Liquid poured from a glass laboratory bottle tends to creep down the neck. A renewable ring round the rim has to stop that.

Measured from the rim plane:
- The glass has a 38.8 mm bead with a 0.8 mm round at its top. From 1.2 mm down it narrows at 30° to the axis to a 37.4 mm groove. A ledge lies 4 mm down.
- The cap seals on the rim out to 35.6 mm diameter; keep that clear.
- The cap's thread crests, 42.65 mm across, pass over the ring. Its ceiling stops 3 mm above the rim.

The ring must:
- break the stream cleanly and return the last drop to the mouth;
- go on by hand or press, and come off with a thumbnail;
- stay on in steam at 121 °C, with bead and ring together varying by 0.275 mm a side;
- resist ethanol and dilute bleach.

Yearly need: 200,000.

The ring must stretch over the bead, yet still hold when hot. PP does both, stands the steam and is poorly wetted, which helps the stream to break. It is injection moulded.

As moulded, the barb is 0.62 mm a side smaller than the bead, a 3.3% stretch in fitting. At 121 °C PP grows 18.8 × 0.00015 × 100 = 0.28 mm a side; after 0.275 mm of scatter, 0.06 mm of catch remains. That is thin and needs testing. The barb bears on the 30° flank, so its grip draws the flange down onto the rim.

The lip flares to 41.4 mm, or 41.8 mm when stretched, inside the thread crests. It ends in a 0.4 mm land 1 mm above the rim. From there the flange slopes inward to 36.4 mm, short of the cap's seal.

The foot ends 1 mm above the ledge, leaving room for a thumbnail. It touches nothing, so it takes the gate. A sloping lead-in below the barb eases fitting.

The model, in FreeCAD:

```python
"""Pouring ring, drawn unstretched and upright from its foot at z = 0; the rim plane is at z = 3."""

import math
import FreeCAD as App
import Part
from FreeCAD import Vector

BEAD_R = 19.4
BEAD_H = 1.2
BEAD_EDGE = 0.8
FLANK = 30
RING_H, RING_RIM_H, RING_FOOT_R, RING_LIP_R, RING_LAND = 4, 3, 20.1, 20.7, 0.4
FLANGE_R, FLANGE_EDGE = 18.2, 0.3  # lies on the rim and falls toward the mouth
RING_GRIP, RING_CATCH = 0.2, 0.45  # the barb stays under the bead when the ring is hot


def tan(degrees):
    return math.tan(math.radians(degrees))


def section(profile):
    """The half section through the points of a profile, with its corners rounded."""
    points = [Vector(point[0], 0, point[1]) for point in profile]
    corners = []  # each a single point, or the start, middle and end of an arc
    for i, point in enumerate(profile):
        corner = points[i]
        if len(point) < 3:
            corners.append([corner])
            continue
        radius = point[2]
        to_last = (points[i - 1] - corner).normalize()
        to_next = (points[(i + 1) % len(points)] - corner).normalize()
        half = to_last.getAngle(to_next) / 2
        setback = radius / math.tan(half)
        inward = (to_last + to_next).normalize()
        corners.append([
            corner + to_last * setback,
            corner + inward * (radius / math.sin(half) - radius),
            corner + to_next * setback,
        ])

    edges = []
    for i, corner in enumerate(corners):
        if len(corner) == 3:
            edges.append(Part.Arc(*corner).toShape())
        following = corners[(i + 1) % len(corners)]
        edges.append(Part.LineSegment(corner[-1], following[0]).toShape())
    return Part.Face(Part.Wire(edges))


pocket = BEAD_R - RING_GRIP
barb, flank_z = pocket - RING_CATCH, RING_RIM_H - BEAD_H
outline = section([
    (BEAD_R, 0), (RING_FOOT_R, 0), (RING_FOOT_R + 0.05, RING_H - 1.2, 2),
    (RING_LIP_R, RING_H), (RING_LIP_R - RING_LAND, RING_H),  # flared pouring lip
    (FLANGE_R, RING_RIM_H + FLANGE_EDGE), (FLANGE_R, RING_RIM_H),  # flange
    (pocket, RING_RIM_H, BEAD_EDGE), (pocket, flank_z, 1),  # fits the bead, with no room behind it
    (barb, flank_z - RING_CATCH / tan(FLANK), 0.2),  # the barb presses on the bead's flank, and so draws the flange onto the rim
])
ring = outline.revolve(Vector(0, 0, 0), Vector(0, 0, 1), 360)

result = ring
Part.show(result)
```
